Each front corner of a white bedside cabinet needs a bright cover where two board edges meet at a right angle. Measured from the cabinet's outer corner, the drawer opening begins 18 mm in along both directions, and at the sides and along the top the outermost 3 mm is the edge of a glass pane set 1 mm back. Mirror strips start 93.5 mm along each edge. The recesses they lie in run out at about 89 mm, and those ends must be hidden. Behind the cover is MDF. Hands, dusters and household cleaners touch it daily, but it carries no load. One pattern should fit all four corners, so 12,000 are needed a year.

An L with equal arms fits every corner by being turned. The arms are 93 mm long, which hides the recess ends and leaves 0.5 mm to the mirrors, and 17 mm wide, which stops 1 mm short of the drawer opening.

I choose 1 mm stainless steel 304, polished: it stays bright under cleaners and has no plating to wear through. At 12,000 a year a compound die pays, blanking the outline and piercing the holes in one stroke, with the plates nested like chevrons along the strip. All corners have a 1.5 mm radius, which suits the die and the hand.

Domed nails hold the plate, through three 2 mm holes on the middle of the arms. The outer ones are 84.5 mm from the corner, so they enter solid board about 4 mm before the recess starts.

The model, in OpenSCAD:

```openscad
// Corner plate.

$fn = 96;

plate_arm = 93;
plate_w = 17;
plate_t = 1;
plate_r = 1.5;
plate_hole = 2;

nail_in = plate_w / 2;
nail_out = plate_arm - plate_w / 2;
plate_nails = [[nail_in, nail_in], [nail_out, nail_in], [nail_in, nail_out]];

eps = 0.01;

module plate_profile() {
    // Round the outer corners and the inner corner alike
    offset(r = -plate_r)
        offset(r = 2 * plate_r)
            offset(delta = -plate_r)
                polygon([
                    [0, 0],
                    [plate_arm, 0],
                    [plate_arm, plate_w],
                    [plate_w, plate_w],
                    [plate_w, plate_arm],
                    [0, plate_arm],
                ]);
}

module plate() {
    difference() {
        linear_extrude(height = plate_t)
            plate_profile();

        for (p = plate_nails)
            translate([p[0], p[1], -eps])
                cylinder(d = plate_hole, h = plate_t + 2 * eps);
    }
}

plate();
```
